In a two-jaw clamp, a short link pushes and pulls each jaw's slide. Your part is the pivot on the slide that the link turns on.

Datum is the slide's flat rear face; the slide is aluminium.
- Slide: an M8 thread in the bottom of a recess 16 mm across and 5.5 mm deep. The face is flat for 25 mm all round.
- Link: 11 mm thick, with a plain bush of 16 mm bore. It runs between 13 and 25 mm from the face and needs 0.5 mm of play on each side.
- A 24 mm washer and an M8 x 50 screw of class 8.8 close the outer end.

The link's force reaches 3.1 kN, square to the post, in both directions. It swings about 11° on the post at each clamping, without regular greasing. We fit 48 a year.

The link pulls 19 mm away from soft aluminium, which makes 3.1 kN x 19 mm = 59 N m of tilting. A thread in aluminium should not carry that by bending, so the post stands on a wide base and one long screw clamps it. The base bears on a ring from 16 to 29 mm across, with an area of 460 mm² and a section modulus of 2170 mm³. The tilting relieves one edge of it by 27 MPa, so the screw needs about 12.5 kN to keep it from lifting. An M8 of class 8.8 gives about 17 kN at 25 N m, and must be tightened to that torque.

The post is turned from C45, a harder partner for the bush than mild steel. From the slide outward it has a 16 mm spigot, 5 mm long, which takes the sideways force in the recess; a base of 30 mm diameter and 13 mm height; and a 16 mm journal, 12 mm long. The journal is 1 mm longer than the link is thick, so the washer clamps the post and leaves the link free.

An 8.4 mm hole runs through for the screw. Around it the journal sees about 50 MPa at its shoulder.

The model, in CadQuery:

```python
"""Drive post. A spigot for the slide, a wide base and a journal for the link; one screw clamps it."""

import cadquery as cq

SLIP = 0.02  # h6 pin in an H7 bore, taken off the pin
EDGE = 0.5  # broken edge
WASHER = {8: (8.4, 16, 1.6), 12: (13, 24, 2.5), 16: (17, 30, 3), 24: (25, 44, 4)}
GUIDE_Y = -220
SLIDE_T = 44
CRANK_Y = -173
DRIVE_PIN_L = 12
DRIVE_POST = 16
DRIVE_BASE = 30
DRIVE_SPIGOT = 5
DRIVE_SCREW = 8
SLIDE_BACK = GUIDE_Y + SLIDE_T / 2
DRIVE_TOP = CRANK_Y - SLIDE_BACK
DRIVE_SHOULDER = DRIVE_TOP - DRIVE_PIN_L

base = cq.Workplane("XY").circle(DRIVE_BASE / 2).extrude(DRIVE_SHOULDER).edges("%CIRCLE").chamfer(EDGE)

post = (
    cq.Workplane("XY", origin=(0, 0, -DRIVE_SPIGOT))
    .circle((DRIVE_POST - SLIP) / 2)
    .extrude(DRIVE_SPIGOT + DRIVE_TOP)
    .edges("%CIRCLE")
    .chamfer(EDGE)
    .union(base)
    .faces(">Z")
    .workplane(origin=(0, 0, 0))
    .hole(WASHER[DRIVE_SCREW][0])
)

result = post
```
